A charged closing spring tries to turn the breaker's cam shaft with 28 N m. A latch pawl holds it back by a roller, and we need the arm that carries this roller on the shaft. The spring drives the shaft through the last 12° before the roller lands on the pawl, so the load arrives as a blow. The arm then makes a full turn in every operating cycle.

The shaft is 25.01 mm in diameter. The roller's axis lies 33.1 mm from the shaft's. The roller is a bought one, 32 mm across, on a 12 mm stud that reaches 25 mm behind its seat and takes a washer of 2.5 mm and a nut of 6 mm. A fixed plate stands 26.4 mm behind that seat. The arm must not slip on the shaft.

150 a year, for indoor switchgear.

At 33.1 mm from the shaft, 28 N m puts 28/0.0331 = 0.85 kN on the roller, plus the blow. The hardened roller takes the wear, so the arm itself can be plain S355, laser cut from plate and then bored.

A cross pin keeps it from slipping. An 8 mm hole runs right through the 50 mm boss, and its pin carries 28/0.025 = 1.1 kN at each side of the shaft. It lies square to the arm, so it misses the roller's hole.

The arm is 15 mm thick. That leaves 3.5 mm of metal on either side of the cross hole, and the roller's stud still stands 1.5 mm out of its nut.

The bore of 25.06 mm slides onto the shaft with 0.05 mm of play. The arm narrows to a 13 mm radius round the stud's reamed 12 mm hole, which leaves 7 mm of wall and a full seat for the 24 mm washer.

The part in build123d (millimetres):

```python
"""Stop arm."""

from math import acos, atan2, cos, degrees, dist, radians, sin, sqrt
from build123d import *

def polar(centre, radius, angle):
    return (centre[0] + radius * cos(radians(angle)), centre[1] + radius * sin(radians(angle)))


def heading(a, b):
    return degrees(atan2(b[1] - a[1], b[0] - a[0]))


def about(middle, width):
    return (middle - width / 2, middle + width / 2)


O = (0, 0)
PLAY = 0.06
JACK = (-80, 845)
JACK_SWING = 40
LATCH_ANGLE = 70
LATCH_ARM = 85
CHARGE = (-120, 1205)
CHARGE_D = 25
PAWL_REACH = 80
STOP_ARM_T = 15
TRIP_ANGLE = LATCH_ANGLE + JACK_SWING + 90
TRIP = polar(polar(JACK, LATCH_ARM, LATCH_ANGLE + JACK_SWING), -PAWL_REACH, TRIP_ANGLE)
CLOSE = (TRIP[0], 1196)
STOP_ARM = sqrt(dist(CHARGE, CLOSE) ** 2 - PAWL_REACH ** 2)
CUT = Mode.SUBTRACT
WAYS = {"X": (1, 0, 0), "Y": (0, 1, 0), "Z": (0, 0, 1)}


def across(axis, start):
    return {"X": Plane.YZ.offset(start), "Y": Plane.XZ.offset(-start), "Z": Plane.XY.offset(start)}[axis]


def outline(points):
    """A face through corners (u, v) or (u, v, radius)."""
    if sum(a[0] * b[1] - b[0] * a[1] for a, b in zip(points, [*points[1:], points[0]])) < 0:
        points = points[::-1]
    with BuildSketch(mode=Mode.PRIVATE) as sketch:
        Polygon(*[p[:2] for p in points], align=None)
        for radius in sorted({p[2] for p in points if len(p) > 2}):
            fillet([v for v in sketch.vertices() if any(p[2:] == (radius,) and dist(p[:2], (v.X, v.Y)) < 1e-4 for p in points)], radius)
    return sketch.sketch


def plate(axis, span, shape, mode=Mode.ADD):
    """An outline or a sketch, extruded along the axis over span."""
    face = outline(shape) if isinstance(shape, list) else shape
    extrude(across(axis, min(span)) * face, abs(span[1] - span[0]), dir=WAYS[axis], mode=mode)


def rounds(axis, span, d, *centres, mode=Mode.ADD):
    with BuildSketch(mode=Mode.PRIVATE) as sketch:
        with Locations(*(centres or [O])):
            Circle(d / 2)
    plate(axis, span, sketch.sketch, mode)


def holes(axis, span, d, *centres):
    rounds(axis, span, d, *centres, mode=CUT)


def link(a, radius_a, b, radius_b):
    """Two round ends and the tangents between them."""
    way, lean = heading(a, b), degrees(acos((radius_a - radius_b) / dist(a, b)))
    with BuildSketch(mode=Mode.PRIVATE) as sketch:
        with BuildLine():
            back = ThreePointArc(*[polar(a, radius_a, way + turn) for turn in (lean, 180, -lean)])
            nose = ThreePointArc(*[polar(b, radius_b, way + turn) for turn in (-lean, 0, lean)])
            Line(back @ 1, nose @ 0)
            Line(nose @ 1, back @ 0)
        make_face()
    return sketch.sketch


span, boss = about(0, STOP_ARM_T), 25
with BuildPart() as piece:
    plate("Z", span, link(O, boss, (STOP_ARM, 0), 13))
    holes("Z", span, CHARGE_D + PLAY)
    holes("Z", span, 12, (STOP_ARM, 0))
    holes("Y", (-boss, boss), 8)

result = piece.part
```
